In a robot's forearm two hollow shafts turn one inside the other. This gear drives the outer one and also carries the rear bearing of the inner one. Distances are in mm forward from the rear edge of the tooth contact.
- Pinion: module 2, 23 teeth, contact from 0 to 16, axis 100 away. It brings 117 N m to this gear at peak.
- Outer shaft: Ø55.012, bore 44, begins at 31. Key 10 wide, from 33 to 51, 2.3 proud.
- The shaft's own ball bearing, 55 bore, begins at 54; its inner ring needs a stop.
- Inner shaft's bearing: 35 x 62 x 14, from 15 to 29. It must hold the inner shaft when the forearm points straight up.
- From behind, a Ø54 hub reaches in to 11.5.
- From 37 on, the part lies in a Ø90 bore.
- Runs in grease. 3,000 a year.

Two jobs in one part save a bearing bracket in a crowded gearbox. The axis distance of 100 leaves 77 teeth, 16 mm wide.

The bore has two steps. The rear one is ground 0.011 mm under 62, so it grips the inner shaft's bearing. A shoulder at 29 stops the bearing in front and a circlip groove of Ø65 behind, and together they carry the inner shaft when the arm points up. The Ø54 hub passes inside.

The front step is ground to 54.96 and shrunk onto the shaft. I work out a pressure of about 26 MPa under the Ø78 hub, over 17 mm, and 19 MPa under its Ø65 end, over 6 mm. The keyway leaves 163 mm of the girth, so the fit alone holds (26 · 17 + 19 · 6) N/mm · 163 mm · 0.12 · 27.5 mm = 300 N m, against 117 asked; the key is a second safeguard. The hub is Ø78, which clears the Ø90 bore by 6 mm, and narrows to Ø65 where it stops the bearing's inner ring.

It is 16MnCr5, hobbed, case-hardened and ground on teeth and bores.

The part in CadQuery (millimetres):

```python
"""J4 wheel. z points forward; the rear edge of the tooth contact, from which the brief measures, is at z = 304."""

import math
import cadquery as cq


def polar(r, angle, at=(0, 0)):
    return at[0] + r * math.cos(math.radians(angle)), at[1] + r * math.sin(math.radians(angle))


CHAMFER = 0.5  # every outer corner of the turned outline has a chamfer
SHRUNK = 54.96  # ground bore, which goes on a k5 seat at 180 C
RING_GRIP = 0.011
SPUR = 2  # module of the wrist's spur gears
TEETH = 77
KEY_WIDTH, KEY_PROUD = 10, 2.3
KEY_ROOM = 0.3
J4_WHEEL_AT, WHEEL_FACE = 304, 16
J5_BEARING_AT = 319
J4_BEARING_AT = 358
HUB_END, BEARING_SEAT_END = 352, 333
GROOVE_D, GROOVE_WIDTH = 65, 2.15  # DIN 472: the circlip behind the bearing in the wheel keeps the next shaft in when the forearm points up
BACKLASH = 0.12


def flanks(module, teeth, backlash=BACKLASH, addendum=1):
    """Four points (radius, half the tooth's angle) up a 20 degree involute, and the root's radius."""
    pitch = module * teeth / 2
    base, root, top = pitch * math.cos(math.radians(20)), pitch - 1.25 * module, pitch + addendum * module
    involute = lambda r: math.tan(math.acos(base / r)) - math.acos(base / r)
    low = max(base, root)
    return [(r, math.degrees((math.pi * module / 2 - backlash) / (2 * pitch) + involute(pitch) - involute(r))) for r in (low, (low + pitch) / 2, pitch, top)], root


# toothed disc
(low, _, middle, top), root = flanks(SPUR, TEETH)
outline = cq.Workplane("XY", origin=(0, 0, J4_WHEEL_AT)).moveTo(*polar(low[0], -low[1]))
for k in range(TEETH):
    turn = 360 * k / TEETH
    if k:
        outline = outline.lineTo(*polar(root, turn - low[1]))
    outline = (
        outline
        .threePointArc(polar(middle[0], turn - middle[1]), polar(top[0], turn - top[1]))
        .lineTo(*polar(top[0], turn + top[1]))
        .threePointArc(polar(middle[0], turn + middle[1]), polar(low[0], turn + low[1]))
    )
wheel = outline.close().extrude(WHEEL_FACE)

# hub
hub_start = J4_WHEEL_AT + WHEEL_FACE
hub = (
    cq.Workplane("XY", origin=(0, 0, hub_start))
    .circle(78 / 2)
    .extrude(HUB_END - hub_start)
    .edges(">Z")
    .chamfer(CHAMFER)
)
collar = (
    cq.Workplane("XY", origin=(0, 0, HUB_END))
    .circle(65 / 2)
    .extrude(J4_BEARING_AT - HUB_END)
    .edges(">Z")
    .chamfer(CHAMFER)
)
wheel = wheel.union(hub.union(collar))

# bearing seat and ground bore
seat_r, bore_r = (62 - RING_GRIP) / 2, SHRUNK / 2
bore = (
    cq.Workplane("XZ")
    .polyline([
        (0, J4_WHEEL_AT),
        (seat_r + CHAMFER, J4_WHEEL_AT),
        (seat_r, J4_WHEEL_AT + CHAMFER),
        (seat_r, BEARING_SEAT_END),
        (bore_r + CHAMFER, BEARING_SEAT_END),
        (bore_r, BEARING_SEAT_END + CHAMFER),
        (bore_r, J4_BEARING_AT - CHAMFER),
        (bore_r + CHAMFER, J4_BEARING_AT),
        (0, J4_BEARING_AT),
    ])
    .close()
    .revolve(360, (0, 0), (0, 1))
)
wheel = wheel.cut(bore)

# keyway
keyway = cq.Workplane("XY", origin=(0, 0, J4_WHEEL_AT)).box(
    bore_r + KEY_PROUD + KEY_ROOM, KEY_WIDTH, J4_BEARING_AT - J4_WHEEL_AT, centered=(False, True, False)
)
wheel = wheel.cut(keyway)

# circlip groove
groove = (
    cq.Workplane("XY", origin=(0, 0, J5_BEARING_AT - GROOVE_WIDTH))
    .circle(GROOVE_D / 2)
    .extrude(GROOVE_WIDTH)
)
result = wheel.cut(groove)
```
